Shelves and a deck of 0.8 mm sheet, each loaded with 30 kg, need ribs underneath that run front to rear, three to a tray at 260 mm spacing. On a shelf, 354 mm deep and 20 mm high overall, the front and rear edges are folded back underneath and leave an opening of 322 mm through which the rib goes in; 19.2 mm of height is free below the skin. A rib takes about 98 N, spread along it, and mass matters because two people carry the cabinet; the yearly need is 90,000.

At 90,000 a year this is some 29 km of rib, so it is roll formed from coil and cut off. The section is a hat of 0.5 mm DC01, 24 mm wide and 14 mm high, with 10 mm brims that lie against the skin for spot welding.

Over the shelf's depth 98 N gives 98 x 354 / 8 = 4.3 Nm. The hat alone, without help from the skin, then sees about 27 MPa, so thin strip is enough and keeps the mass down.

A length of 320 mm goes straight up through the 322 mm opening without being turned. The price is that the rib ends 17 mm short of the shelf's front and rear faces, where the skin has to carry the load across to the edge by itself.

The model, in FreeCAD:

```python
"""Stiffener."""

import FreeCAD as App
import Part
from FreeCAD import Vector

HAT_L = 320
HAT_T = 0.5
HAT_W = 24
HAT_H = 14
HAT_BRIM = 10

length = HAT_L

half = [
    (HAT_W / 2 + HAT_BRIM, 0),
    (HAT_W / 2 - HAT_T, 0),
    (HAT_W / 2 - HAT_T, HAT_T - HAT_H),
]
back = [
    (HAT_W / 2 + HAT_BRIM, -HAT_T),
    (HAT_W / 2, -HAT_T),
    (HAT_W / 2, -HAT_H),
]
section = (
    half
    + [(-x, z) for x, z in half[::-1]]
    + [(-x, z) for x, z in back]
    + back[::-1]
)


def at_bend(edge):
    """Whether an edge lies at a bend, not at the rim of the brim."""
    return edge.BoundBox.YLength > length / 2 and abs(edge.CenterOfMass.x) < HAT_W / 2 + HAT_T


def at_outside(edge):
    """Whether an edge lies at the very top or bottom of the hat."""
    z = edge.CenterOfMass.z
    return z > -HAT_T / 2 or z < HAT_T / 2 - HAT_H


points = [Vector(x, -length / 2, z) for x, z in section]
profile = Part.Face(Part.makePolygon(points + points[:1]))
hat = profile.extrude(Vector(0, length, 0))

# bent at an inside radius of the sheet's thickness
hat = hat.makeFillet(HAT_T, [e for e in hat.Edges if at_bend(e) and not at_outside(e)])
hat = hat.makeFillet(2 * HAT_T, [e for e in hat.Edges if at_bend(e) and at_outside(e)])

result = hat
Part.show(result)
```
